Four square tubes on each tracked machine need a closed end: two upright frame posts, and two slides that carry the track idlers. All are 60 × 60 mm outside with 4 mm walls. On the slides, an M20 tension screw presses on the middle of the closure from outside, with up to 31 kN when a wedged track, driven backwards, jumps its sprocket. The slide moves inside a tube 62 mm wide, so nothing may stand out past its 60 mm. The posts are already closed at the foot, and everything works in mud. One design should serve both places, 1,200 a year.

The slide's screw sets the thickness; the post simply uses the same plate. It is laser-cut from 10 mm S235, which welds readily to the tube. The tube's 4 mm wall and a small weld can't keep the plate's rim from turning, so it is taken as a disc of 26 mm radius that rests on its rim. The stress in the middle is 3 × 31,000 / (2π × 10²) × (1.3 × ln(26/10) + 1) = 332 MPa, over the yield of 235 MPa, so the surface yields there. The plate gives way only when it yields through its whole thickness, at 2π × 235 × 10² / 4 = 36,900 N even if the screw pressed on a single point. At 31 kN it may dish a little, which the screw can take up, but it holds.

The plate is 56 mm square, so 2 mm of the tube's end stays bare all round. The weld lies on that step and stays within the 60 mm that must slide. The corners are rounded to 5 mm.

A 10 mm vent lets hot air out while a post's last seam is closed. There it faces straight up over a closed foot, so water that came in through an open vent couldn't drain, and would rust the post or freeze in it: after painting, each post's vent is closed with a 10 mm ribbed plastic plug. It is driven in flush, so that a slack track sagging onto the post can't catch it. The slides are open at their other end and need no plug. The vent sits 13 mm off centre both ways. Its edge is 13 mm from the middle, clear of the screw's 10 mm radius, and still opens inside the tube.

The model, in CadQuery:

```python
"""Tube end."""

import cadquery as cq

BEARER = (60, 60, 4)
SLIDE_END_T = 10


def make_tube_end():
    return (
        cq.Workplane("XY")
        .box(BEARER[0] - 4, BEARER[1] - 4, SLIDE_END_T, centered=(True, True, False))
        .edges("|Z")
        .fillet(5)
        .faces(">Z")
        .workplane(origin=(0, 0, SLIDE_END_T))
        .pushPoints([(13, 13)])
        .hole(10)  # vent; on the posts it is plugged after painting
    )


result = make_tube_end()
```
